A small robot car has a flat deck lying on two gearboxes. Four of these brackets, one against each side of each gearbox, tie deck and gearbox together.

Heights are from the midpoint between the gearbox's two cross holes.
- The holes take M3 screws, 17.5 mm apart, one above the other.
- The deck's underside is at +11.25 mm. The sheet is nominally 2 mm, but anything from 1.3 to 2.7 mm must be held down tight.
- The bracket reaches through a deck slot 10.2 mm long and 3.4 mm wide, or through a notch of the same length in the deck's edge.
- Boards above the deck leave 5 mm of height.
- The floor is 33 mm below the midpoint. Keep at least 15 mm clear of it.
- A stalled wheel pulls each bracket down with up to 8 N.
- Indoor use, cheap product, 80,000 a year.

The bracket has to hold a deck down from above and still pass through its slot, so it is a flat T. A flat profile needs no tool on a laser, and 2.5 mm acrylic is stiff enough.

The stem is 10 mm wide, with 0.2 mm of play in the slot. The head is 15 mm wide and rests on the deck at both ends of the slot. With 4 N on each side, 2.5 mm out, the 3.2 mm high head sees 10 N mm / 4.3 mm³, about 2.3 MPa.

The screw holes are slots, 3.2 x 4.4 mm. They give an M3 screw 1.4 mm of travel, which is the spread of deck thickness: the builder pushes the head down, then tightens.

Small 0.8 mm reliefs in the corners under the head let it sit flat on the deck. The foot ends 14 mm below the midpoint, 19 mm above the floor, with 2 mm corners.

The model, in build123d:

```python
"""Motor tab."""

from build123d import *

TYRE_D = 66
AXLE_Z = TYRE_D / 2
DECK_T = 2
TAB_T, TAB_W, TAB_DROP, TAB_FOOT_R = 2.5, 10, 14, 2
TAB_HEAD_W = 15
TAB_HEAD_H = 3.2
TAB_HEAD_R = 1
TAB_HOLE_W, TAB_HOLE_L = 3.2, 4.4  # slotted: the head is pushed down on a deck of 1.3 to 2.7 before the screws are tightened
RELIEF_D = 0.8  # in the corners where tab and deck meet, under the head
CASE_H = 22.5
MOUNT_PITCH = 17.5
DECK_Z = AXLE_Z + CASE_H / 2  # the deck lies on the gearboxes, and the tabs' heads hold it down on both sides of each


def tab_sketch():
    """The origin lies midway between the two screw holes."""
    seat = DECK_Z + DECK_T - AXLE_Z
    with BuildSketch() as tab:
        with Locations((0, -TAB_DROP)):
            Rectangle(TAB_W, TAB_DROP + seat, align=(Align.CENTER, Align.MIN))
        fillet(tab.vertices().group_by(Axis.Y)[0], TAB_FOOT_R)
        with Locations((0, seat + TAB_HEAD_H / 2)):
            RectangleRounded(TAB_HEAD_W, TAB_HEAD_H, TAB_HEAD_R)
        with Locations((0, seat - RELIEF_D / 2)), GridLocations(TAB_W, 0, 2, 1):
            Circle(RELIEF_D / 2, mode=Mode.SUBTRACT)
        with GridLocations(0, MOUNT_PITCH, 1, 2):
            SlotOverall(TAB_HOLE_L, TAB_HOLE_W, rotation=90, mode=Mode.SUBTRACT)
    return tab.sketch


with BuildPart() as tab:
    extrude(tab_sketch(), TAB_T)

result = tab.part
```
